Under the drawers of a low table there is a gap that shows the floor behind. A rail should close it and tie the two ends together near the floor.

Heights are from the floor and depths from the table's centre line, front negative. The ends' inner faces are 1014 apart; they stand on glides 3 high. The drawer fronts have their lower edges at 41 and their back faces at -245. The drawer boxes slide out above, with undersides at 64. At mid-length the front edge of a 15 mm upright divider meets the rail's rear face at -228, and must be held there.

The rail carries next to no weight, mainly the pull and push between the ends when someone shoves the table. Its front is seen from a low angle. Assembly is by screwdriver, at home; we build 600 a year.

The rail has 17 mm of depth between drawer fronts and divider, so 15 mm MDF fits with 2 to spare in front. It runs from 3 to 59 above the floor. It overlaps the lower part of the drawer fronts by 18 in height, so no gap shows between them, and leaves 5 under the drawer boxes.

Each end has one cam to pull and one dowel to stop it turning. They sit 12 above and 12 below the middle of the 56 mm height, which leaves 8.5 of board between the 15 mm cam bore and the upper edge. The bores are in the rear face. At mid-length a bolt hole and a dowel hole, both 11 deep, take the divider without breaking through the front.

It is a plain routed strip, 1014 x 56, lacquered black.

CAD program (FreeCAD, mm):

```python
"""Plinth, the rail under the drawers, drawn lying on its front.

The rear face is at z = 0 and +Y points up in the table. The origin is at
mid-length and mid-height: 31 above the floor, at depth -228.
"""

import FreeCAD as App
import Part
from FreeCAD import Vector

LENGTH = 1100
OVERHANG = 25
END_T = 18
BOARD = 15
PLINTH_H = 56
CAM_D, CAM_H, CAM_BACK, AXIS = 15, 12, 34, BOARD / 2
BOLT_PILOT = 5
DOWEL_D, DOWEL_L, DOWEL_IN = 8, 30, 10
FACE_DEPTH = DOWEL_IN + 1
PLINTH_CAM = 12
INNER_L = LENGTH - 2 * (OVERHANG + END_T)

length = INNER_L
width = PLINTH_H
thickness = BOARD
cam_x = length / 2 - CAM_BACK

board = Part.makeBox(length, width, thickness, Vector(-length / 2, -width / 2, -thickness))

down = Vector(0, 0, -1)
holes = [
    Part.makeCylinder(BOLT_PILOT / 2, FACE_DEPTH, Vector(0, PLINTH_CAM, 0), down),
    Part.makeCylinder(DOWEL_D / 2, FACE_DEPTH, Vector(0, -PLINTH_CAM, 0), down),
    Part.makeCylinder(CAM_D / 2, CAM_H, Vector(-cam_x, PLINTH_CAM, 0), down),
    Part.makeCylinder(CAM_D / 2, CAM_H, Vector(cam_x, PLINTH_CAM, 0), down),
]

for end in (-1, 1):
    x = end * length / 2
    inward = Vector(-end, 0, 0)
    holes += [
        Part.makeCylinder(DOWEL_D / 2, CAM_BACK, Vector(x, PLINTH_CAM, -AXIS), inward),
        Part.makeCylinder(DOWEL_D / 2, DOWEL_L - DOWEL_IN + 1, Vector(x, -PLINTH_CAM, -AXIS), inward),
    ]

result = board.cut(holes).removeSplitter()
Part.show(result)
```
